A pump rotor of ductile iron needs a hard running track on each of its two journals, which are 30.03 mm across and 33 mm long. Measured outward from the rotor's end face, a 35 x 42 x 16 mm needle bearing without an inner ring covers 3 to 19 mm, and a seal for a 35 mm shaft covers 19 to 26 mm; the seal is pushed on last, from the journal's free end. Each track carries 1.2 kN at 1,420 rpm in oil at up to 105 °C, and 800 are needed a year.

The needles roll directly on this sleeve, and the iron journal is too soft for them. So the sleeve is turned from 100Cr6 tube, hardened to 60 HRC and ground.

Its 30 mm bore grips the 30.03 mm journal with 0.03 mm of interference. Pressing it on widens the outside by nearly as much, about 0.025 mm. I therefore grind the track to 34.96 mm, and it ends just under 35 mm.

The sleeve is 32 mm long. The track keeps its full diameter for 28 mm, 2 mm past the seal. Over the last 4 mm it falls to 32 mm, a slope of about 20 degrees, which spreads the seal's lip instead of cutting it. Chamfers of 0.5 mm in the bore lead the sleeve onto the journal.

The model, in FreeCAD:

```python
"""Bearing sleeve."""

import FreeCAD as App
import Part
from FreeCAD import Vector

SLEEVE_BORE = 30
SLEEVE_D = 35
SLEEVE_L = 32
SLEEVE_EDGE = 0.5
SLEEVE_NOSE = 32
SLEEVE_RAMP = 4
SLEEVE_TRACK = SLEEVE_D - 0.04


def turned(*corners):
    """A body of revolution from (diameter, z) corners."""
    points = [Vector(d / 2, 0, z) for d, z in corners]
    profile = Part.Face(Part.makePolygon(points + points[:1]))
    return profile.revolve(Vector(0, 0, 0), Vector(0, 0, 1), 360)


mouth, edge = SLEEVE_BORE + 2 * SLEEVE_EDGE, SLEEVE_EDGE

result = turned((mouth, 0), (SLEEVE_TRACK - 2 * edge, 0), (SLEEVE_TRACK, edge),
                (SLEEVE_TRACK, SLEEVE_L - SLEEVE_RAMP), (SLEEVE_NOSE, SLEEVE_L),
                (mouth, SLEEVE_L), (SLEEVE_BORE, SLEEVE_L - edge), (SLEEVE_BORE, edge))
Part.show(result)
```
